Through this pane, service staff look at the running fans above the filters of a wafer-handling cabinet without opening it. It covers an opening of 358 × 166 mm, with its lower edge 1,734 mm above the floor, from behind a painted wall of 1.5 mm steel sheet; a mesh screen behind the next opening begins 38 mm above this one. The pane sees room air and the odd knock, nothing may protrude on the outside, and 120 are needed a year.

The pane must be clear, stay whole when knocked beside running fans, and leave the wall smooth outside. Polycarbonate doesn't splinter as glass or acrylic would. A flat pane needs no tool of its own, so I rout it from 4 mm sheet.

It measures 374 × 182 and so laps the opening by 8 on every side. This border takes double-sided foam tape against the back of the wall. It offers 374 × 182 − 358 × 166 = 8,640 mm², or 86 cm², for a pane of only 0.33 kg. Tape also spares the pane screw holes, where polycarbonate tends to crack, and leaves no heads on the outside.

The lap ends 30 below the mesh screen, so either can be fitted without the other. The corners are rounded to 4, which the router leaves in one pass round the edge.

The part in build123d (millimetres):

```python
"""Upper end window."""

import math
from build123d import *

UP = (0, 0, 1)
PANEL = 1.5


def sin(angle):
    return math.sin(math.radians(angle))


def cos(angle):
    return math.cos(math.radians(angle))


def oblong(u0, u1, v0, v1, r=0):
    return [(u0, v0, r), (u1, v0, r), (u1, v1, r), (u0, v1, r)]


def inset(points, by, r=0):
    """An anticlockwise outline, moved inward."""
    corners = [Vector(*p[:2]) for p in points]
    ways = [(b - a).normalized() for a, b in zip(corners, corners[1:] + corners[:1])]
    moved = [p + Vector(UP).cross(a + b) * (by / (1 + a.dot(b))) for p, a, b in zip(corners, ways[-1:] + ways, ways)]
    return [(p.X, p.Y, r) for p in moved]


END_UPPER_WINDOW = (88, 446, 1734, 1900)
PANE_T = 4
PANE_LAP = 8


def outline(points):
    """A face from corners (u, v), or (u, v, radius) where the corner is round."""
    corners, runs = [Vector(*p[:2]) for p in points], []
    for k, point in enumerate(points):
        here = corners[k]
        back, ahead = (corners[k - 1] - here).normalized(), (corners[(k + 1) % len(points)] - here).normalized()
        radius, half = point[2] if len(point) > 2 else 0, back.get_angle(ahead) / 2
        reach = radius * cos(half) / sin(half)
        runs.append([here + back * reach, here + (back + ahead).normalized() * (radius / sin(half) - radius), here + ahead * reach] if radius else [here])
    edges = []
    for before, run in zip(runs[-1:] + runs, runs):
        if (run[0] - before[-1]).length > 1e-6:
            edges.append(Edge.make_line(before[-1], run[0]))
        if len(run) > 1:
            edges.append(Edge.make_three_point_arc(*run))
    return Face(Wire(edges))


def prism(points, start, end, plane=Plane.XY, mode=Mode.ADD):
    """Sketches the outline on the plane and extrudes it from start to end."""
    with BuildSketch(plane.offset(start), mode=Mode.PRIVATE) as sketch:
        add(outline(points))
    extrude(sketch.sketch, end - start, dir=plane.z_dir, mode=mode)


window = END_UPPER_WINDOW

with BuildPart() as glass:
    prism(inset(oblong(*window), -PANE_LAP, 4), -PANEL - PANE_T, -PANEL)

result = glass.part
```
